In a velvet-lined necklace box, the rear wall of the base is broken by pockets for a hinge spring, a wire and a sprung switch contact, and this part closes them and gives the lining something to stick to. The wall is 83 mm wide between inside corners of 2 mm radius, and 13 mm high from floor to rim. From its middle, the openings are 24 mm wide at the centre, down to 8.5 mm below the rim, and 6 mm wide over the full height at 25 mm to one side and 35.5 mm to the other. The side linings stand 80.6 mm apart. A velvet strip 0.3 mm thick is glued to the front face, and the lid closes onto the rim above. It carries no load beyond a light touch, indoors; 50,000 a year.

Nothing loads this piece, so plain card, 0.6 mm thick, is enough to bridge the 24 mm opening under velvet, and it takes little from the room inside. It is die-cut and glued to the wall.

The width is 79 mm, exactly the flat between the two corner radii, so the card lies against the wall without riding up in the corners. It also clears the side linings by 0.8 mm at each end. At 12.5 mm high and standing on the floor, it ends 0.5 mm under the rim, out of the closing lid's way. It still covers all three openings except that last half millimetre, which the velvet hides. The corners are rounded to 0.5 mm. With no holes or notches, the cutting die stays a simple frame.

CAD program (CadQuery, mm):

```python
"""Base rear card, drawn lying flat: X runs along the wall and Y up it, from the card's middle; the glued back is at Z = 0."""

import cadquery as cq

SIZE = 100
WALL = 8.5
INNER_R = 2
BASE_DEPTH = 13  # from the rim down to the floor
SIDE = SIZE / 2 - WALL
CLOTH = 0.3
LINER_DROP = 0.2
LINER_CARD = 0.6
REAR_CARD_L = 2 * (SIDE - INNER_R)
LINER = LINER_CARD + 2 * CLOTH
CORE_R = INNER_R - LINER - CLOTH
BASE_REAR_CARD = (REAR_CARD_L, BASE_DEPTH - LINER_DROP - CLOTH, LINER_CARD, CORE_R)


def sheet(width, length, thickness, radius):
    return (
        cq.Workplane("XY")
        .rect(width, length)
        .extrude(thickness)
        .edges("|Z")
        .fillet(radius)
    )


result = sheet(*BASE_REAR_CARD)
```
